I'd like you to take on the trigger of our spray gun. All sizes are from the pivot's centre, forward and down, in mm.

It hangs on a 4 mm pin through a body that is 12 wide there. Two fingers pull it about 75 down. It pushes two things backward. The air stem, with a 3 mm round tip at 8.7 forward and 53 down, must move at once. The needle's collar, 7.1 across, with its face 5.8 forward and 26 down, must wait for about 1.9 of free travel and then move 3.95. The 3 mm needle runs on forward from the collar, through the trigger. Full swing is 12.6 degrees, where it must stop on the air valve's fixed sleeve, a 14 mm hexagon with its face 8.1 behind and 51 down. A fixed nut on the needle's line begins 12.5 forward.

Expect hard squeezes of 100 N, paint, thinner and sweat. Yearly need: 20,000.

The shape is a lever with two cheeks and a web, which a press makes cheaply at 20,000 a year: 2 mm DC01 steel, bent into a channel, trimmed, pierced and chrome plated. The holes come after forming, so the eyes line up.

The channel is 17 mm wide outside and 13 inside, 0.5 mm clear of the body on each side. The web touches the air stem at rest but stands 1.9 mm ahead of the collar, so air comes first. A slot 4.2 mm wide lets the needle through and leaves the collar web to bear on at both sides; it is 6.8 mm high because the web swings in an arc.

With the needle stopped, 100 N at the fingers bends the cheeks at the slot by 100 x 49 = 4,900 N·mm. Two cheeks 10.7 mm deep take that at 64 MPa, without counting the web. The eyes keep about 3 mm of steel round them. Edges are rounded to 5 mm for the fingers, and the foot turns forward under them.

The part in CadQuery (millimetres):

```python
"""Trigger. The origin is on the needle's axis, 37.5 ahead of the pivot and 26 below it; x runs forward along the needle, z up."""

import math

import cadquery as cq

PIVOT = (-37.5, 26)
PIVOT_D = 4
TRIGGER_T, TRIGGER_HALF, TRIGGER_EDGE_R, TRIGGER_FORK, TRIGGER_EYE = 2, 8.5, 5, 6.5, PIVOT_D + 0.1
TRIGGER_SLOT_Z, TRIGGER_SLOT_L, TRIGGER_SLOT_W = 0.4, 6.8, 4.2  # for the needle
TRIGGER_WEB = [(-27.8, 40, 0), (-27.8, 1, 40), (-25.4, -15, 30), (-30.8, -63.5, 8), (-14, -69.8, 8), (-14, -82, 0)]
TRIGGER_BACK = [(-42.8, 28.5), (-40.7, 12.7), (-38.5, -1), (-36.3, -13), (-33.9, -26), (-37, -42), (-38.2, -54), (-36, -63), (-30, -68), (-22, -69)]
TRIGGER_FRONT = [(-32.3, 28.5), (-32.3, 8.5), (-30.3, TRIGGER_FORK), (-21.5, TRIGGER_FORK), (-21.5, -68)]


def rounded_line(corners):
    """A line through corners (x, y, radius)."""
    points = [cq.Vector(x, y) for x, y, _ in corners]
    line = cq.Workplane("XZ").moveTo(points[0].x, points[0].y)
    for before, corner, after, (_, _, radius) in zip(points, points[1:], points[2:], corners[1:]):
        way_in = (corner - before).normalized()
        way_out = (after - corner).normalized()
        setback = radius * math.tan(way_in.getAngle(way_out) / 2)
        start = corner - way_in * setback
        end = corner + way_out * setback
        line = line.lineTo(start.x, start.y).tangentArcPoint((end.x, end.y), relative=False)
    return line.lineTo(points[-1].x, points[-1].y)


def trigger_form(inset):
    """All that lies behind the trigger's outside (inset 0) or its inside (inset TRIGGER_T)."""
    profile = (
        rounded_line(TRIGGER_WEB)
        .lineTo(-55, TRIGGER_WEB[-1][1])
        .lineTo(-55, TRIGGER_WEB[0][1])
        .close()
    )
    if inset:
        profile = profile.offset2D(-inset, "intersection")
    return (
        profile.extrude(TRIGGER_HALF - inset, both=True)
        .edges()
        .filter(lambda e: e.Center().x > -33 and abs(e.tangentAt(0.5).z) > 0.1)
        .fillet(TRIGGER_EDGE_R - inset)
    )


top_r = (TRIGGER_FRONT[0][0] - TRIGGER_BACK[0][0]) / 2
outline = (
    cq.Workplane("XZ")
    .spline(TRIGGER_BACK)
    .polyline(TRIGGER_FRONT[::-1], includeCurrent=True)
    .threePointArc((TRIGGER_BACK[0][0] + top_r, TRIGGER_BACK[0][1] + top_r), TRIGGER_BACK[0])
    .close()
    .moveTo(*PIVOT)
    .circle(TRIGGER_EYE / 2)
    .extrude(TRIGGER_HALF + 1, both=True)
)

slot = (
    cq.Workplane("YZ")
    .center(0, TRIGGER_SLOT_Z)
    .slot2D(TRIGGER_SLOT_L, TRIGGER_SLOT_W, 90)
    .extrude(-40)
)

result = trigger_form(0).cut(trigger_form(TRIGGER_T)).intersect(outline).cut(slot)
```
